In a chiller's refrigerant circuit, hot gas is mixed into cold, expanded refrigerant just before the evaporator. Design the junction. The datum is the point where the three tubes' axes meet at right angles.

- Three tubes of 9.52 mm outside diameter arrive: cold refrigerant from the front and hot gas from the right, both in copper, and the mixture's tube, of stainless steel, from below. Each tube ends 6 mm from the datum.
- The joints must be permanent and stay tight for years.
- The refrigerant is R134a, at up to 2.0 MPa.
- The part swings between cold and warm as the load changes.
- It hangs on its tubes and needs no other support.
- 400 a year.

Permanent joints to both copper and stainless steel call for brazing, and each tube needs a socket to hold it. A cube of brass C360 is sawn from bar and drilled from three faces. It machines fast and brazes well, and for 400 a year needs no casting pattern.

Each socket is 9.6 mm wide and 8 mm deep, with a flat bottom that stops the tube 6 mm from the centre. Two sockets on neighbouring faces would run into each other in a cube smaller than 2 × (8 + 4.8) = 25.6 mm. At 28 mm, 1.7 mm stays between them.

Behind the sockets the two inlets continue at 7.5 mm to the centre. The outlet's 8 mm hole runs 4 mm past it, so both streams open fully into it. The walls beside the sockets are 9.2 mm thick, and 2.0 MPa stresses them by only about 2.5 MPa, at the bore.

CAD program (CadQuery, mm):

```python
"""Injection tee."""

import math
import cadquery as cq

DRILL_POINT = 140
LIQUID = (9.52, 0.8, 24)
SOCKET, PLAY = 8, 0.1  # depth and play of the brazed sockets
TEE = 28


def stock_drill(d):
    return round(20 * d) / 20


socket_d = stock_drill(LIQUID[0] + PLAY)
drill_tip = cq.Solid.makeCone(
    4, 0, 4 / math.tan(math.radians(DRILL_POINT / 2)), pnt=cq.Vector(0, 0, 4)
)

tee = (
    cq.Workplane("XY")
    .box(TEE, TEE, TEE)
    .faces("<Z").workplane(origin=(0, 0, 0))
    .cboreHole(8, socket_d, SOCKET, depth=TEE / 2 + 4)
    .cut(cq.Workplane(obj=drill_tip))
    .faces(">X").workplane(origin=(0, 0, 0))
    .cboreHole(7.5, socket_d, SOCKET, depth=TEE / 2)
    .faces("<Y").workplane(origin=(0, 0, 0))
    .cboreHole(7.5, socket_d, SOCKET, depth=TEE / 2)
)

result = tee
```
